The boom of a handling arm is a box with 12 mm side plates, 220 mm over the outside, and a hydraulic cylinder pushes with up to 126 kN on a 50 mm pin that crosses it. The cylinder's eye is 45 mm wide, sits in the middle between the plates and needs 1 mm of room on each side. A support is wanted at each end of the pin, 24 a year, set into the side plate, which is rounded to a radius of 55 mm about the pin's axis; the pin is pressed into one support and slides into the other.

Held only in the side plates, the pin would bend over 208 mm and reach about 475 MPa. Each support runs from the plate's outer face right up to the eye: (220 - 47) / 2 = 86.5 mm long. That keeps the eye in the middle and gives the pin a long seat, but it hardly eases the pin's bending, because the side plates are too thin to hold the supports straight.

The support itself sticks 74.5 mm inward from its plate. With half the load at its tip, 63 kN x 74.5 mm = 4.7 kN m would act on a ring of 80 mm outside and 50 mm inside, which gives 110 MPa. The ring would bear that, but the plate can't: 110 mm wide and 12 mm thick, with no web near the pin, it yields at 110 x 12² / 6 x 355 MPa = 0.94 kN m. It gives way and leaves the bending to the pin. So the pin must be made for the full 475 MPa, from 42CrMo4 quenched and tempered to a yield point of at least 650 MPa, which leaves a factor of 1.37. An 80 mm outside diameter also leaves 15 mm of side plate round it for the weld.

It is turned from S355, which welds well to the plates. Welding pulls the pair out of line, so the two bores are finished together afterwards. The program draws the finished bore of 50 mm; it is turned to 47 mm first, to leave metal for that.

CAD program (build123d, mm):

```python
"""Lever boss."""

import math
from collections import namedtuple
from build123d import *

BIG_PIN_D = 50
Ram = namedtuple("Ram", "bore rod stroke closed tube pin eye_w neck base piston gland block")  # block: the height of a valve block on the barrel
SHOULDER_RAM = Ram(100, 56, 360, 660, 115, BIG_PIN_D, 45, 44, 45, 80, 75, 0)
BOOM_W = 220
LEVER_BOSS_D = 80


def outline(*corners, on=Plane.XY):
    """A face through corners (x, y), (x, y, radius) or (x, y, -chamfer)."""
    points, edges, ends = [Vector(*c[:2]) for c in corners], [], []
    for k, (corner, here) in enumerate(zip(corners, points)):
        size = corner[2] if len(corner) > 2 else 0
        back, ahead = (points[k - 1] - here).normalized(), (points[(k + 1) % len(points)] - here).normalized()
        half = math.radians(back.get_angle(ahead)) / 2
        cut = size / math.tan(half) if size > 0 else -size
        ends.append((here + back * cut, here + ahead * cut))
        if size > 0:
            edges.append(Edge.make_three_point_arc(ends[-1][0], here + (back + ahead).normalized() * (size / math.sin(half) - size), ends[-1][1]))
        elif size < 0:
            edges.append(Edge.make_line(*ends[-1]))
    edges += [Edge.make_line(ends[k - 1][1], ends[k][0]) for k in range(len(ends)) if (ends[k - 1][1] - ends[k][0]).length > 1e-6]
    return on * Face(Wire(edges))


def half_section(*corners):
    """Corners (diameter, z), (diameter, z, chamfer) or (diameter, z, -radius) of a piece that is revolved about z."""
    return outline(*[(c[0] / 2, c[1], -c[2] if len(c) > 2 else 0) for c in corners], on=Plane.XZ)


LEVER_GAP = SHOULDER_RAM.eye_w + 2
outside = LEVER_BOSS_D
bore = BIG_PIN_D
length = (BOOM_W - LEVER_GAP) / 2
edge = 1

with BuildPart() as ring:
    revolve(half_section((bore, 0, edge), (outside, 0, edge), (outside, length, edge), (bore, length, edge)), Axis.Z)

result = ring.part
```
